This piece hangs a 590 g flight battery, 130 mm across the aircraft, 45 mm fore and aft and 49 mm high, under the two 6 mm rails of a camera gimbal. The rails run fore and aft at ±50 mm from the centre line, in grommets made for 8 mm holes in 1.5 mm panels, with lips standing out 1.8 mm; the room along them runs from another grommet's lip, taken as zero, to a foam roll at 49.5 mm. An 11 mm foam pad has to lie between the piece and the underside of the rails, with a second pad on it between the rails, 44 mm fore and aft, 60 mm across and 6 mm thick; a 25 mm strap goes round battery and foam at the centre and must not chafe on metal, and the load is 29 N in a 5 g landing; 200 a year, for dry weather.

A shallow channel does it: a flat deck for the battery below, and two upright cheeks that hang on the rails.

The deck's underside lies 15.5 mm below the rail centres: 3 mm of rail radius, 11 mm of foam and 1.5 mm of sheet. The channel is 43 mm wide, which leaves room for grommet lips at both faces. It is 116 mm long, so the battery overhangs each end by 7 mm and can be gripped there.

Between the rails the cheeks are cut down to 9 mm above the underside, below the top of the 11 mm foam, so the 44 mm pad passes over them and the strap bears on foam. That pad stands only 0.5 mm beyond each cheek, and a tight strap can squeeze it by more and touch the sheet edge. So 40 mm of each cheek's edge, at the centre, is covered with cloth tape, which reaches 7.5 mm past the strap on either side. The tape is 0.3 mm thick, and so stays within the pad's 0.5 mm. It is folded over the edge and down both faces to the bend, after anodising and before the 11 mm foam goes in. Two windows of 22 × 30 mm lighten the deck on either side of the strap.

The grommets fix the sheet at 1.5 mm. 5052-H32 bends to the 2 mm inside radius. The blank is laser cut with its grommet holes, bent twice and anodised black.

The model, in build123d:

```python
"""Battery hanger.

The origin is the middle of the deck's underside, 26.2 along the rails from the brief's zero; x runs along the rails, z up.
RAIL_Z and DECK_Z are heights in the gimbal, and only their difference shapes the part.
"""

from build123d import *

SHEET, BEND_R = 1.5, 2
WINDOW_R = 3
RAIL_Y = 50
RAIL_Z = 225
RAIL_D = 6
GROMMET_HOLE = 8
HANGER_W = 43
HANGER_L = 116
CHEEK_R = 7
DECK_WINDOW, DECK_WINDOW_PITCH = (22, 30), 64
CHEEK_GAP, CHEEK_GAP_TOP, CHEEK_LOW = 64, 78, 9  # the cheeks are cut down between the rails, so that the 44 mm pad passes over them; their edges under the strap are covered with cloth tape, not modelled
LOWER_PAD_T = 11


def mirrored(points):
    """The points, followed by their mirror images in reverse order."""
    return [*points, *[(-a, b) for a, b in reversed(points) if a]]


DECK_Z = RAIL_Z - RAIL_D / 2 - LOWER_PAD_T - SHEET  # underside of the hanger


def channel_section(width, way):
    """The web and both bends of a sheet channel, with its outside on y = 0 and its legs toward way."""
    outer = BEND_R + SHEET
    with BuildSketch() as section:
        with Locations((0, way * 2 * outer)):
            RectangleRounded(width, 4 * outer, outer)
            RectangleRounded(width - 2 * SHEET, 4 * outer - 2 * SHEET, BEND_R, mode=Mode.SUBTRACT)
        Rectangle(width, 2 * outer, mode=Mode.INTERSECT)
    return section.sketch


def cheek_outline():
    """One cheek of the battery hanger in (y, height above the deck's underside), from the bend up."""
    foot, top = BEND_R + SHEET, RAIL_Z - DECK_Z + CHEEK_R
    with BuildSketch() as cheek:
        with Locations((0, (foot + top) / 2)):
            Rectangle(HANGER_L, top - foot)
        fillet(cheek.vertices().group_by(Axis.Y)[-1], CHEEK_R)
        Polygon(*mirrored([(CHEEK_GAP / 2, CHEEK_LOW), (CHEEK_GAP_TOP / 2, top)]), align=None, mode=Mode.SUBTRACT)
        fillet(cheek.vertices().filter_by(lambda v: abs(v.X) < RAIL_Y - CHEEK_R), WINDOW_R)
    return cheek.sketch


def deck_windows():
    with BuildSketch() as windows:
        with GridLocations(0, DECK_WINDOW_PITCH, 1, 2):
            RectangleRounded(*DECK_WINDOW, WINDOW_R)
    return windows.sketch


with BuildPart() as hanger:
    with BuildSketch(Plane.XZ):
        add(channel_section(HANGER_W, 1))
    extrude(amount=HANGER_L / 2, both=True)
    with BuildSketch(Plane.YZ.offset(-HANGER_W / 2), Plane.YZ.offset(HANGER_W / 2 - SHEET)):
        add(cheek_outline())
        with Locations((-RAIL_Y, RAIL_Z - DECK_Z), (RAIL_Y, RAIL_Z - DECK_Z)):
            Circle(GROMMET_HOLE / 2, mode=Mode.SUBTRACT)
    extrude(amount=SHEET, dir=(1, 0, 0))
    extrude(deck_windows(), amount=SHEET, mode=Mode.SUBTRACT)

result = hanger.part
```
